- Cylinder body of a sprue gripper, between the wrist's shaft and the jaws' housing; it turns with them.
- Datum: top face z = 0, measured downward, on the shaft's axis.
- Above: a 12 mm shaft enters 3 mm and centres it; a clamp of 30 x 28 mm is held by M3 screws at x = -10.5, y = ±9.5.
- Below, at z = 76: a housing of 30 x 28 mm with a 16 mm pilot, 2 mm long; two M3 screws at (x, y) = (-4, -10.8) and (4, 10.8).
- Inside: a 16 mm piston with O-ring, magnet and return spring; its top rests at z = 7, stroke 16 mm.
- Air: an M5 fitting on the +x side at z = 10. The spring's room must breathe.
- A magnetic switch on the -x side, M3 at y = 9.5, z = 35.
- Up to 0.8 MPa, 1.5 million strokes a year, 2 kg hanging below.

A magnetic switch must see the piston through the wall, so the body can't be ordinary steel. I mill it from 6061-T6 and hard-anodise the bore, because the O-ring runs directly on it.

The outside keeps the neighbours' 30 x 28 mm, which leaves at least 6 mm of wall round the 16 mm bore before the screw holes. The hoop stress at 0.8 MPa is about 1.6 MPa at the bore, reckoned as a thick wall; the thickness is there for threads and fittings. The housing's M3 holes leave about 2 mm to the bore.

The bore comes up from below and stops at z = 7. Its open end also centres the housing's pilot, so piston and jaws share one axis, and a chamfer there leads the O-ring in. From above, a 12 mm socket 3.5 mm deep takes the shaft, with 3.5 mm of metal left between.

A 2 mm hole at z = 70 vents the spring's room. The O-ring crosses it on its way in, and a sharp edge in the bore could nick it. So the hole's mouth there is countersunk at 45°, 0.3 mm wide above and below and 0.4 mm at the sides, and I brush the rims of the countersink round before anodising. The switch's screw sits off to one side of the bore and doesn't break into it.

The model, in OpenSCAD:

```openscad
/* Gripper barrel. Here z points up and the top face lies at z = -77; the brief's z is the depth below that face. */

$fn = 96;
eps = 0.01;

PITCH = 0.5;  // M3
LEAD = 0.5;  // lead-in of seats and shaft ends
SMALL_BEARING = [12, 21, 5];
SPINDLE_Z = -80;
GRIP_L = 30;
GRIP_W = 28;
BARREL_GROOVES = 14;
BARREL_Z = [-153, -77];
GRIP_CLAMP_SCREWS = [[-10.5, -9.5], [-10.5, 9.5]];
GRIP_BORE = 16;
GRIP_BORE_TOP = -84;
GRIP_PORT_Z = -87;
HOUSING_SCREWS = [[-4, -10.8], [4, 10.8]];
VENT_D = 2;
VENT_Z = -147;  // for the room under the piston
REED_Z = -112;

low = BARREL_Z[0];
high = BARREL_Z[1];

// Cutters start at the origin and go along +z.
module drill(d, depth) {
    translate([0, 0, -eps])
        cylinder(d = d, h = depth + eps);
}

// A blind thread, with three pitches of core hole under it.
module tap(d, depth, pitch = PITCH) {
    drill(d, depth);
    drill(core_drill(d, pitch), depth + 3 * pitch);
}

function core_drill(d, pitch) = round((d - pitch + 0.01) * 10) / 10;

// A bore that fits, with its lead-in.
module seat(d, depth) {
    drill(d, depth);
    translate([0, 0, -eps])
        cylinder(r1 = d / 2 + LEAD + eps, r2 = d / 2, h = LEAD + eps);
}

module outline() {
    difference() {
        square([GRIP_L, GRIP_W], center = true);
        for (side = [0, 1], x = [-BARREL_GROOVES / 2, BARREL_GROOVES / 2])
            mirror([0, side, 0])
                translate([x, GRIP_W / 2])
                    polygon([[-1 - eps, eps], [0, -1], [1 + eps, eps]]);
    }
}

difference() {
    translate([0, 0, low])
        linear_extrude(height = high - low)
            outline();

    translate([0, 0, low])
        seat(GRIP_BORE, GRIP_BORE_TOP - low);

    // the wrist's shaft centres it
    translate([0, 0, high])
        rotate([180, 0, 0])
            seat(SMALL_BEARING[0], high - SPINDLE_Z + 0.5);

    for (p = GRIP_CLAMP_SCREWS)
        translate([p[0], p[1], high])
            rotate([180, 0, 0])
                tap(3, 8);

    for (p = HOUSING_SCREWS)
        translate([p[0], p[1], low])
            tap(3, 9);

    translate([GRIP_L / 2, 0, GRIP_PORT_Z])
        rotate([0, -90, 0])
            drill(5, GRIP_L / 2 - 5);

    // from the bore: the lead-in breaks the edge that the O-ring crosses; its rims are brushed round
    translate([GRIP_BORE / 2 - 0.2, 0, VENT_Z])
        rotate([0, 90, 0])
            seat(VENT_D, GRIP_L / 2);

    translate([-GRIP_L / 2, 9.5, REED_Z])
        rotate([0, 90, 0])
            tap(3, 5.5);
}
```
